On a small survey boat the working deck rests on two rails, and this is one of them. It bridges two posts, 30 mm square, centred 344 mm to each side of the boat's centreline. Its underside sits on the posts and the deck lies 30 mm higher. Corner brackets join it to the posts, M6 screws hold the deck to its top at places between -334 and 100 mm, and lighter bars under the deck butt against one or both of its sides at -338, -232 and 118 mm. The research group moves its equipment often, so these joints should shift without new holes. Allow 300 N at mid-span. Spray and salt reach it; twenty a year.

Joints on the top, both sides and underside, all movable, call for a section with a slot in every face. I use 30 x 30 mm profile in 6063-T6, which also fills the 30 mm between posts and deck.

As a simple beam over 688 mm, 300 N in the middle gives 300 x 0.688 / 4 = 52 N·m. The section has about 2,100 mm³, so the stress is 25 MPa. With a second moment of about 31,000 mm⁴ it sags about 0.9 mm, which the deck will not notice.

The length is 718 mm, so the ends finish flush with the posts' outer faces. There are no drilled holes at all: every screw finds a nut in a slot 8.2 mm wide. Making one is a single saw cut.

The model, in CadQuery:

```python
"""Rail. Its length runs along z, with z = 0 on the boat's centreline; y is up, and the underside is at y = -15."""

import cadquery as cq

PROFILE = {30: (8.2, 2.2, 16.5, 4.7, 8, 9, 6.8), 20: (6.2, 1.8, 11, 3.4, 5.6, 6.1, 4.2)}  # slot, lip, room, its depth, floor, slot depth, core hole
RAIL_L = 718


def profile_outline(size):
    """The corners of a slotted profile, anticlockwise."""
    slot, lip, room, room_deep, floor, deep, _ = PROFILE[size]
    h = size / 2
    half = [(floor / 2, h - deep), (room / 2, h - room_deep), (room / 2, h - lip), (slot / 2, h - lip), (slot / 2, h), (h - 1, h)]
    side = half[::-1] + [(-u, v) for u, v in half]
    return [turned for k in range(4) for turned in ([(u, v), (-v, u), (-u, -v), (v, -u)][k] for u, v in side)]


def profile_voids(size):
    """Its round hollows: u, v, diameter."""
    corners = [(i * 11.5, j * 11.5, 4) for i in (-1, 1) for j in (-1, 1)]
    return [(0, 0, PROFILE[size][6])] + (corners if size == 30 else [])


size = 30
length = RAIL_L

bar = cq.Workplane("XY").polyline(profile_outline(size)).close()
for u, v, d in profile_voids(size):
    bar = bar.moveTo(u, v).circle(d / 2)
bar = bar.extrude(length / 2, both=True)

result = bar
```
